- Purpose: middle support of a 16 mm cross rod on the tool face of a lifting manipulator. Tools hook over the rod before they are screwed on.
- The rod's axis is 18 ahead of the tool face. Its outer supports are 20 thick, with 152 between them.
- The support is fixed to the face, which is a 15 mm steel plate.
- Two tool hooks hang on the rod, one on each side, 43 from the middle. Each needs at least 60 of free rod.
- At worst the rod carries the full 454 kg.
- The rod must be removable, yet may not slide or turn in use.
- Dry workshop, 40 a year.

Without a middle support the rod would bend as one span: 2.23 kN × 43 mm / 402 mm³ = 238 MPa. With it the figure falls to about 90.

The lug is a block 36 × 36, laser-cut from 20 mm S235 and welded to the tool face. It leaves 66 mm of free rod on each side for the hooks. It takes about 3.1 kN, 18 mm from the weld, which bends its root with only 13 MPa.

The rod's hole is 16.5, drilled in line with the outer supports after welding, so the rod still slides in. An M5 thread runs from the front face into the hole. A set screw there clamps the rod and can be reached with a key from the front.

The part in build123d (millimetres):

```python
"""Rod lug. The origin lies on the rod's axis, at one side of the lug; x points forward, y up, and the tool face is at x = -18.
BLOCK_FACE, ROD_X and EAR_X1 are measured forward from a line 72 behind the tool face."""

from build123d import *

BLOCK_FACE = 72
EAR_X1 = 108
EAR_H = 36
EAR_T = 20
ROD_X = 90
ROD_D = 16
ROD_HOLE = ROD_D + 0.5
ON = (Align.CENTER, Align.CENTER, Align.MIN)
CUT = Mode.SUBTRACT
XP = (1, 0, 0)
YP = (0, 1, 0)


def facing(point, way):
    """A place whose z points that way."""
    return Location(Plane(point, x_dir=YP if way[0] else XP, z_dir=way))


def holes(points, d):
    """Round holes in the sketch that is open."""
    with Locations(*points):
        Circle(d / 2, mode=CUT)


def drill(points, way, d, depth):
    """Holes from those points into the part that is open."""
    with Locations(*[facing(p, way) for p in points]):
        Cylinder(d / 2, depth, align=ON, mode=CUT)


with BuildPart() as lug:
    with BuildSketch():
        with Locations(((BLOCK_FACE + EAR_X1) / 2 - ROD_X, 0)):
            Rectangle(EAR_X1 - BLOCK_FACE, EAR_H)
        holes([(0, 0)], ROD_HOLE)
    extrude(amount=EAR_T)
    drill([(0, 0, EAR_T / 2)], XP, 5, EAR_X1 - ROD_X)

result = lug.part
```
